Two side skirts hang below a submersible's round hull. Six of these parts carry them, three a side, and one shape must serve every place.

Heights are from the hull's axis, lengths from the part's own middle.
- Hull: aluminium, 275 mm radius.
- Skirt: its inner face stands 190 mm from the vessel's centre plane, and it reaches down to -446 mm.
- M8 screws for skirts, bow cheeks and an inside bracket: (-26, -249), (26, -249), (0, -293), (0, -232).
- M6 screws that bond the skirt electrically: (±10, -249), (±15, -293).
- The inside bracket is screwed on from the other face.
- Load: a 500 N sideways knock at the skirt's lower edge, taken by one part.
- Seawater; 150 a year.

With 150 a year, the part should need little more than a saw cut. It is a length of 76 x 12 mm flat bar in 6061, which welds to the hull.

The upper end is cut at 42 degrees, the hull's slope where the bar meets it. The flat cut then touches the curve with only 0.1 mm of gap at its edges, close enough to weld without shaping.

The knock acts 242 mm below the weld: 500 N x 0.242 m = 121 N·m. On a section of 76 x 12 mm that is 66 MPa. The highest stress is in the row of four holes at -249 mm, where 48 mm of width are left: 500 N x 0.197 m gives 86 MPa there, and 6061-T6 yields at about 240 MPa, 2.8 times as much. The weakest place is still the weld, whose heat softens the bar beside it to a yield of about 110 MPa. That is 1.7 times the 66 MPa, so the lug takes the knock without a lasting bend.

All threads go right through. The 12 mm gives M8 one and a half diameters, and the inside bracket can use the same holes from behind. The M6 holes are mirrored about the middle, so one piece fits port and starboard. Tapping waits until the lug is welded on, so the holes line up with the skirt.

The part in OpenSCAD (millimetres):

```openscad
// Skirt lug.

$fn = 96;

HULL_R = 275;
SKIRT_Y = 195;
SKIRT_T = 5;
SKIRT_LUG_T = 12;
SKIRT_LUG_W = 76;
SKIRT_LUG_BOTTOM = -307;
SKIRT_LUG_MITRE = asin((SKIRT_Y - SKIRT_T - SKIRT_LUG_T / 2) / HULL_R);
SKIRT_LUG_TOP = -HULL_R * cos(SKIRT_LUG_MITRE);  // at mid-thickness
SKIRT_LUG_SPOTS = [[-26, -249], [26, -249], [0, -293], [0, -232]];
BOND_SPOTS = [[10, -249], [-15, -293]];  // a bare screw at each end bonds the painted skirt to the hull and its anodes

eps = 0.01;

// Threads are plain, at the major diameter.
module tapped(at, size) {
    translate([at[0], at[1], -eps])
        cylinder(d = size, h = SKIRT_LUG_T + 2 * eps);
}

module blank() {
    mitre = SKIRT_LUG_T / 2 * tan(SKIRT_LUG_MITRE);
    rotate([90, 0, 90])
        linear_extrude(SKIRT_LUG_W, center = true)
            polygon([
                [SKIRT_LUG_BOTTOM, 0],
                [SKIRT_LUG_TOP - mitre, 0],
                [SKIRT_LUG_TOP + mitre, SKIRT_LUG_T],
                [SKIRT_LUG_BOTTOM, SKIRT_LUG_T]
            ]);
}

difference() {
    blank();
    for (p = SKIRT_LUG_SPOTS)
        tapped(p, 8);
    for (p = BOND_SPOTS, side = [-1, 1])
        tapped([side * p[0], p[1]], 6);
}
```
